Please design the outer cover for the right leg's joint drives on an exoskeleton. It keeps fingers and dust out, indoors.

Datum: the joint axis at the base plate's inner face; X forward, Y up the limb, Z outward. The plate is 118 mm wide, round (R59) about the axis, and ends at Y −303 with R42 corners. Above Z 9.7 its edge steps in by 2.6 mm, up to Z 14.

Inside are a 110 mm round housing to Z 33, its screw heads within 109 mm to Z 37, and pulleys to Z 64 at Y 0 and −120. Stay below Z 80.

Four M3 screws through the plate, at X ±50, Y −52 and −250, hold the cover. They enter ABS bosses, made apart, that are glued inside its side walls from Z 14 to 28.

Openings:
- rear: cables of 7.8 and 3.9 mm at Z 27, within 7 mm of Y −74 and −222; behind each opening, from X −54 inward, stands a cable clamp 28 mm wide, up to Z 33
- front: 8 mm lamp at Y −66, Z 25
- top: 12 mm fitting at Z 44, round a 3.9 mm cable that is laid before the cover goes on; the fitting's tongue closes a 5 mm slot from there down to the rim
- face: 6 mm lead hole at (27, −215), and a 60 mm badge on the axis

Twenty a year.

A large thin shell at twenty a year suits vacuum forming: one simple tool, ABS sheet, then trimming and paint.

The rim stands at Z 10 and laps the plate's step. With a 1.8 mm wall in a 2.6 mm step it slips on with about 0.6 mm to spare at the tightest. The walls draft by 3° to leave the tool. At Z 37 the inside is still 55.8 mm from the axis, clear of the screw heads at 54.5. The face lies at Z 70 with a 22 mm edge radius, which keeps the sheet from thinning at a sharp corner.

The badge's seat and a 66 mm wide panel are sunk by 1.2 mm with 45° sides. Under them the inside is at Z 67, 3 mm above the pulleys. The badge's seat is 64 mm across at its mouth and 61.6 mm at its floor, so a flat 60 mm badge lies on the floor with 0.8 mm to spare all round. A 60 mm mouth would narrow to 57.6 mm at the floor, and keep the badge 1.2 mm above it.

Two rear notches, 17 mm wide and open to the rim, drop over the cables. The top hole is also joined to the rim, by a 5 mm slot, so the cover passes over the laid cable. The lamp and lead holes are plain round cuts.

The model, in build123d:

```python
"""Right cover."""

from math import radians, tan
from build123d import *

MODULE_R, MODULE_LENGTH, MODULE_CORNER = 59, 303, 42
BASE_T = 14
BASE_RIM = 10
COVER_TOP, COVER_WALL, COVER_EDGE, COVER_DRAFT = 70, 1.8, 22, 3
PANEL_W, PANEL_SPAN, BADGE_SEAT_D, RECESS = 66, (-270, -55), 64, 1.2  # the seat's mouth: its floor is 61.6 wide, for a 60 mm badge
LAMP_Y, LAMP_Z, LAMP_D = -66, 25, 8
NOSE_Z = 44
NOSE_D = 12
NOSE_SLOT = 5  # width of the slot from the rim to the top hole, so that the cover goes on over the laid cable
SERVICE_X, SERVICE_Y, SERVICE_D = 27, -215, 6
CLAMP_YS = (-74, -222)
NOTCH_W = 17
NOTCH_TOP = 33
LOW = (Align.CENTER, Align.CENTER, Align.MIN)


def level(z):
    return Plane.XY.offset(z)


def holes(points, d, z0, z1, plane=Plane.XY):
    """Round holes in the open part, between two heights over a plane."""
    with Locations(plane.offset(z0)), Locations(*points):
        Cylinder(d / 2, z1 - z0, align=LOW, mode=Mode.SUBTRACT)


def module_outline(inset=0, z=0):
    r = MODULE_R - inset
    with BuildSketch(level(z)) as outline:
        with BuildLine():
            FilletPolyline((-r, 0), (-r, inset - MODULE_LENGTH), (r, inset - MODULE_LENGTH), (r, 0), radius=MODULE_CORNER - inset)
            ThreePointArc((r, 0), (0, r), (-r, 0))
        make_face()
    return outline.sketch


def dome(outline, inset, z0, z1, draft, edge):
    """A drafted block with a rounded top edge: one face of a formed shell."""
    with BuildPart() as block:
        extrude(outline(inset, z0), z1 - z0, taper=draft)
        fillet(block.edges().group_by(Axis.Z)[-1], edge)
    return block.part


def cover_dome(wall=0, drop=0):
    """One face of the cover, with its long sunk panel and the round seat of the badge."""
    grow, (low, high) = wall * tan(radians(22.5)), PANEL_SPAN
    with BuildPart() as block:
        add(dome(module_outline, wall - drop * tan(radians(COVER_DRAFT)), BASE_RIM - drop, COVER_TOP - wall, COVER_DRAFT, COVER_EDGE - wall))
        with BuildSketch(level(COVER_TOP - wall)) as sunk:
            with Locations((0, (low + high) / 2)):
                Rectangle(PANEL_W + 2 * grow, high - low + 2 * grow)
            fillet(sunk.vertices().group_by(Axis.Y)[0], 20 + grow)
            fillet(sunk.vertices().group_by(Axis.Y)[-1], 8 + grow)
            Circle(BADGE_SEAT_D / 2 + grow)
        extrude(amount=-RECESS, taper=45, mode=Mode.SUBTRACT)
    return block.part


def cover_notches():
    with BuildSketch(Plane.YZ) as notches, Locations(*[(y, BASE_RIM) for y in CLAMP_YS]):
        RectangleRounded(NOTCH_W, 2 * (NOTCH_TOP - BASE_RIM), 4)
    return notches.sketch


def nose_slot():
    with BuildSketch(Plane.XZ) as slot, Locations((0, NOSE_Z)):
        SlotOverall(NOSE_Z, NOSE_SLOT, rotation=90, align=(Align.MAX, Align.CENTER))
    return slot.sketch


with BuildPart() as cover:
    add(cover_dome())
    add(cover_dome(COVER_WALL, 1), mode=Mode.SUBTRACT)
    extrude(cover_notches(), -MODULE_R - 1, mode=Mode.SUBTRACT)
    holes([(LAMP_Y, LAMP_Z)], LAMP_D, 0, MODULE_R + 1, Plane.YZ)
    holes([(0, NOSE_Z)], NOSE_D, -MODULE_R - 1, 0, Plane.XZ)
    extrude(nose_slot(), -MODULE_R - 1, mode=Mode.SUBTRACT)
    holes([(SERVICE_X, SERVICE_Y)], SERVICE_D, BASE_T, COVER_TOP)

result = cover.part
```
